To turn a small drone's camera through a quarter turn, a servo with a nylon gear of 37 teeth, module 0.5 and 20 degrees drives a second gear on the camera's shaft, 18.5 mm away, and that second gear is the part wanted, 100,000 a year. Its shaft end is 4.2 mm across and 1.8 mm long from a shoulder, with a flat 1.65 mm from the axis and a screw in its end with a 5.5 mm washer head; a fixed wall stands 0.6 mm behind the shoulder. The servo stalls at 20 mN m, nothing is greased, and the assembler must be able to see that both gears are set to the same starting angle.

With the centres at 18.5 mm, a 37-tooth mate leaves 37 teeth here too, so the camera turns as far as the servo. Acetal runs dry against nylon with less wear than two gears of one plastic, and moulding gives the teeth and the flat in one go.

At stall the teeth carry 20 / 9.25 = 2.2 N. Over 2 mm of width that is about 6 MPa at the root, low for acetal. The teeth are thinned by 0.06 mm for backlash.

The hub is 2 mm high on a 1.8 mm shaft end, so the screw's washer clamps the gear and not the shaft. The flat carries the torque. The web is 1.2 mm thick, and a 1.4 mm hole in it, in line with the flat, marks the starting angle.

CAD program (CadQuery, mm):

```python
"""Tilt gear."""

from math import acos, cos, degrees, pi, radians, sin, tan
import cadquery as cq

SIDES = (-1, 1)
GEAR_SEAT_D = 4.2
GEAR_FLAT = 1.65
MODULE = 0.5
WHEEL_TEETH = 37
GEAR_W = 2
GEAR_HUB_R = 4.2


def polar(r, angle):
    return r * cos(radians(angle)), r * sin(radians(angle))


def turned(points):
    """A profile of (radius, z) turned about z."""
    return cq.Workplane("XZ").polyline(points).close().revolve(360, (0, 0, 0), (0, 1, 0))


def spur(teeth, backlash=0.06):
    """Involute teeth at 20 degrees."""
    pitch = MODULE * teeth / 2
    base, root, tip = pitch * cos(radians(20)), pitch - 1.25 * MODULE, pitch + MODULE
    involute = lambda r: degrees(tan(acos(min(base / r, 1))) - acos(min(base / r, 1)))
    half = lambda r: degrees((pi * MODULE / 2 - backlash) / 2 / pitch) + involute(pitch) - involute(r)
    outline = cq.Workplane("XY")
    for k in range(teeth):
        middle = k * 360 / teeth
        rise, fall = ([polar(r, middle + side * half(r)) for r in (root, pitch, tip)] for side in SIDES)
        outline = outline.lineTo(*rise[0]) if k else outline.moveTo(*rise[0])
        outline = (
            outline.threePointArc(rise[1], rise[2])
            .lineTo(*fall[2])
            .threePointArc(fall[1], fall[0])
        )
    return outline.close()


teeth = WHEEL_TEETH
mark = 0
bore = GEAR_SEAT_D + 0.08
flat = GEAR_FLAT + 0.04

part = spur(teeth).extrude(GEAR_W)
rim, hub = MODULE * teeth / 2 - 2, GEAR_HUB_R
for z0, z1 in ((0, 0.4), (GEAR_W, GEAR_W - 0.4)):
    part = part.cut(turned([(hub, z0), (rim, z0), (rim - 0.2, z1), (hub + 0.2, z1)]))

seat = (
    cq.Workplane("XY")
    .circle(bore / 2)
    .extrude(GEAR_W)
    .cut(cq.Workplane("XY").center(flat + 5, 0).rect(10, 10).extrude(GEAR_W))
)
mark_hole = cq.Workplane("XY").pushPoints([polar((rim + hub) / 2, mark)]).circle(0.7).extrude(GEAR_W)

result = part.cut(seat).cut(mark_hole)
```
